Line crews check a 25 kV elbow for voltage by touching a detector to a small electrode buried in its insulation. Take the test collar's face as zero. The live liner is a cylinder 33 mm across whose axis crosses 40 mm below, so its surface is 23.5 mm down, and 8 mm of insulation must remain above it. The electrode needs at least 1 pF to the liner through rubber of permittivity 2.8. It rises through a collar bore of about 30 mm and a rubber boss 7 mm high, and an earthing cap's soft pad, resting at 9.5 mm, must press on it. The cap is pulled off many times and must not draw the electrode out. Production is 50,000 a year.

The capacitance sets the foot. A 25 mm disc at 8 mm gives 8.85 × 2.8 × 491/8 = 1.5 pF (area in mm², result in thousandths) if the liner were flat, and I estimate 1.2 pF on the curve. A 20 mm disc would start at 0.97 pF.

The disc is 3.5 mm thick and lies from 15.5 to 12 mm below the face. It also anchors the part, since the rubber above it resists any pull. Its edges are rounded to 1.5 mm to ease the field. The 11.2 mm stem ends at 10 mm, 3 mm proud of the boss, and sinks 0.5 mm into the cap's pad.

Aluminium 1350 is soft and conducts well. The foot's volume equals about 17 mm of 7/16 inch wire, some 1.5 diameters, which one heading blow can upset. There is no undercut, so the part leaves the die freely.

CAD program (build123d, mm):

```python
"""Test terminal."""

from build123d import *

EDGE_R = 1.5
TERMINAL_R, TERMINAL_TOP = 5.6, 10
FOOT_Z, FOOT_R, FOOT_H = -15.5, 12.5, 3.5  # 1.2 pF to the live liner and 7 pF to the elbow's earthed shield; IEEE 386 asks for 1 pF to the liner
TERMINAL = [(0, FOOT_Z), (FOOT_R, FOOT_Z, EDGE_R), (FOOT_R, FOOT_Z + FOOT_H, EDGE_R), (TERMINAL_R, FOOT_Z + FOOT_H, 0.8),
            (TERMINAL_R, TERMINAL_TOP, 0.5), (0, TERMINAL_TOP)]


def half_section(corners):
    """A face on the XZ plane through corners (x, z) or (x, z, fillet)."""
    with BuildSketch(Plane.XZ) as half:
        with BuildLine():
            Polyline([c[:2] for c in corners], close=True)
        make_face()
        for x, z, radius in (c for c in corners if len(c) == 3):
            fillet(half.vertices().sort_by_distance((x, z, 0))[0], radius)
    return half.sketch


def turned(axis, *corners):
    with BuildPart() as body:
        revolve(half_section(corners).faces(), axis)
    return body.part


result = turned(Axis.Z, *TERMINAL)
```
